Each of a small robot's two wheels sits straight on a motor's shaft, and this part hangs that motor from the robot's deck. Two are needed a year. Sizes are from the motor's axis at its mounting face; "ahead" is toward the wheel.

- Motor: NEMA 17, 42 mm square, with four M3 holes on a 31 mm square and a pilot 22 mm in diameter and 2 mm high.
- Deck: its underside is 10 mm below the axis, and its edge is 3 mm behind the face. It has M3 threads 28 mm to each side and 10 mm behind the face, reached from below.
- The motor goes in from below with this part on it, through an opening 68 mm wide.
- The wheel's inner face turns 7 mm ahead of the motor's face. Screw heads and washers take 2.9 mm.
- Load: 110 N upward at the tyre, 10 mm ahead of the face.

The wheel pushes the motor up, so I put the feet under the deck, where the load presses them against it. A flat plate with two feet bent back beside the motor does that in one piece of brass sheet, laser-cut and folded on a brake.

The sheet is 2.28 mm thick. It takes in the whole 2 mm pilot, and with the screw heads it ends 5.2 mm ahead of the face, 1.8 mm short of the wheel. The plate is 65 mm wide, so it passes the 68 mm opening.

Each foot is 9 mm wide. The tyre's load acts 13 mm ahead of the deck's edge, so both feet together see 110 x 13 / (18 x 2.28² / 6) = 92 MPa, which rolled brass sheet bears.

Round-ended reliefs, 2.5 mm wide, part the feet from the motor plate, so the bends don't pull it out of flat. The pilot hole is 22.4 mm and the screw holes are 3.4 mm. The upper corners are sloped, and there is a 2.5 mm hole in each wing.

The model, in build123d:

```python
"""Motor bracket. The motor's face lies on z = 0 and y is up; the feet hook under the lower deck."""

from build123d import *

M3_CLEAR = 3.4
SHEET_T, BEND_R = 2.28, 2.3
LOWER_Z = 21
WHEEL_D = 62
AXLE_Z = WHEEL_D / 2
MOTOR = 42
MOTOR_HOLES = 31
BRACKET_W, BRACKET_SLOPE, BRACKET_PILOT = 65, 11.5, 22.4
BRACKET_EYE_X, BRACKET_EYE_Z, BRACKET_EYE_D = 26, 11.5, 2.5
FOOT_RELIEF, FOOT_L, FOOT_HOLE_X, FOOT_HOLE_IN = 2.5, 15, 28, 10
FOOT_Z = LOWER_Z - AXLE_Z
RELIEF_TOP = FOOT_Z + BEND_R + 2.5

half, wing, tab = MOTOR / 2, BRACKET_W / 2, MOTOR / 2 + FOOT_RELIEF
with BuildPart() as bracket:
    with BuildSketch():
        with BuildLine():
            Polyline((0, -half), (half, -half), (half, RELIEF_TOP - FOOT_RELIEF / 2))
            RadiusArc((half, RELIEF_TOP - FOOT_RELIEF / 2), (tab, RELIEF_TOP - FOOT_RELIEF / 2), FOOT_RELIEF / 2)
            Polyline((tab, RELIEF_TOP - FOOT_RELIEF / 2), (tab, FOOT_Z + BEND_R), (wing, FOOT_Z + BEND_R),
                     (wing, half - BRACKET_SLOPE), (wing - BRACKET_SLOPE, half), (0, half))
            mirror(about=Plane.YZ)
        make_face()
        Circle(BRACKET_PILOT / 2, mode=Mode.SUBTRACT)
        with GridLocations(MOTOR_HOLES, MOTOR_HOLES, 2, 2):
            Circle(M3_CLEAR / 2, mode=Mode.SUBTRACT)
        with Locations((-BRACKET_EYE_X, BRACKET_EYE_Z), (BRACKET_EYE_X, BRACKET_EYE_Z)):
            Circle(BRACKET_EYE_D / 2, mode=Mode.SUBTRACT)
    extrude(amount=SHEET_T)
    with BuildSketch(Plane.YZ.offset(tab), Plane.YZ.offset(-wing)):
        with BuildLine():
            RadiusArc((FOOT_Z + BEND_R, 0), (FOOT_Z, -BEND_R), -BEND_R)
            Polyline((FOOT_Z, -BEND_R), (FOOT_Z, -FOOT_L), (FOOT_Z - SHEET_T, -FOOT_L), (FOOT_Z - SHEET_T, -BEND_R))
            RadiusArc((FOOT_Z - SHEET_T, -BEND_R), (FOOT_Z + BEND_R, SHEET_T), BEND_R + SHEET_T)
            Line((FOOT_Z + BEND_R, SHEET_T), (FOOT_Z + BEND_R, 0))
        make_face()
    extrude(amount=wing - tab, dir=(1, 0, 0))
    with Locations(*[Location((s * FOOT_HOLE_X, FOOT_Z, -FOOT_HOLE_IN), (-90, 0, 0)) for s in (-1, 1)]):
        Hole(M3_CLEAR / 2, SHEET_T)

result = bracket.part
```
